Crop liquid, up to 6 L/min, has to be flung into fine drops by a disc that a small motor spins at up to 14,000 rpm under a spraying drone. The motor's 6 mm spindle has a flat 2.5 mm from its axis and an M3 thread in its end, which is the datum for heights. A fixed feed pipe, 7 mm thick, ends 10 mm off the axis and 5 mm above that datum. A ring-shaped cover, 74 mm outside with a 28 mm opening and 1.8 mm thick, lies 3 mm above the datum and must be joined for good at its three 2.4 mm holes, evenly spaced on a 26 mm radius. Farm chemicals wet everything. The drone has two of these discs, so 40,000 are made a year.

Drop size depends on rim speed. At 78 mm diameter and 14,000 rpm the rim runs at 57 m/s. Spinning loads the disc with about 0.84 × 1,410 × 57² = 3.9 MPa, little for acetal, which also resists water and moulds accurately enough to run true.

The liquid lands on a bare floor 10 mm from the axis. From 15.5 mm outward, 18 radial ribs drag it up to speed and share it round the rim. They are 3 mm high, so the cover rests on them and closes the channels.

Three 2.4 mm pegs rise from the ribs at 26 mm radius, pass through the cover and end flush with it, ready to be welded.

The hub is 10 mm wide, which keeps it clear of the feed pipe. Its D-shaped bore takes the drive from the spindle's flat, and the 2 mm floor below has a hole for an M3 screw, so a worn disc comes off with one key.

The model, in build123d:

```python
"""Atomizer disc. Ribs lead the liquid outward to the rim, where it tears into drops.
z = 0 is the disc's underside; the spindle's end, the datum for heights, stands on the floor at z = 2."""

import math
from build123d import *

ADD = Mode.ADD
CUT = Mode.SUBTRACT
Z = Vector(0, 0, 1)
DISC_D = 78
DISC_PEG_R = 26


def tan(angle):
    return math.tan(math.radians(angle))


def polar(r, angle, z=0):
    return Vector(r * math.cos(math.radians(angle)), r * math.sin(math.radians(angle)), z)


def outline(points, plane=Plane.XY, r=0, inset=0):
    if sum(a[0] * b[1] - b[0] * a[1] for a, b in zip(points, [*points[1:], points[0]])) < 0:
        points = points[::-1]
    with BuildSketch(plane) as sketch:
        Polygon(*points, align=None)
        if inset:
            offset(amount=-inset, kind=Kind.INTERSECTION)
        if r:
            fillet(sketch.vertices(), r)
    return sketch.sketch


def panel(width, height, r=0, at=(0, 0), plane=Plane.XY, turn=0):
    with BuildSketch(plane) as sketch:
        with Locations(at):
            if 2 * r >= max(width, height):
                Circle(r)
            elif 2 * r >= height:
                SlotOverall(width, height, rotation=turn)
            elif r:
                RectangleRounded(width, height, r, rotation=turn)
            else:
                Rectangle(width, height, rotation=turn)
    return sketch.sketch


def level(z):
    return Plane.XY.offset(z)


def rise(sketch, height, angle=0, mode=ADD):
    """Extrudes a sketch, backward for a negative height; it narrows by the draft angle on its way."""
    face = sketch.face()
    pull = face.normal_at() * math.copysign(1, height)
    with BuildPart() as prism:
        extrude(face, height)
        if angle:
            draft([f for f in prism.faces() if abs(f.normal_at().dot(pull)) < 0.5], Plane(face.center(), z_dir=pull), angle)
    add(prism.part, mode=mode)


def turned(profile, plane=Plane.XY, mode=ADD, r=0):
    """Revolves a profile of (radius, height) about the plane's normal."""
    revolve(outline(profile, Plane(plane.origin, plane.x_dir, -plane.y_dir), r), Axis(plane.origin, plane.z_dir), mode=mode)


def boss(at, along, d, length, angle=0, mode=ADD):
    turned([(0, 0), (d / 2, 0), (d / 2 - length * tan(angle), length), (0, length)], Plane(Vector(at), z_dir=Vector(along)), mode)


with BuildPart() as part:
    turned([(1.7, 0), (DISC_D / 2, 0), (DISC_D / 2 - 1, 2), (5.2, 2), (5, 9), (1.7, 9)])
    for i in range(18):
        rise(panel(21, 1.2, 0, polar(26, 20 * i), level(2), 20 * i), 3, 1.5)
    for i in range(3):
        boss(polar(DISC_PEG_R, 120 * i, 2), Z, 2.4, 4.8, 1)
    with BuildSketch(level(2), mode=Mode.PRIVATE) as shaft:
        Circle(3)
        with Locations((3.5, 0)):
            Rectangle(2, 6, mode=CUT)
    rise(shaft.sketch, 7, -0.6, CUT)

result = part.part
```
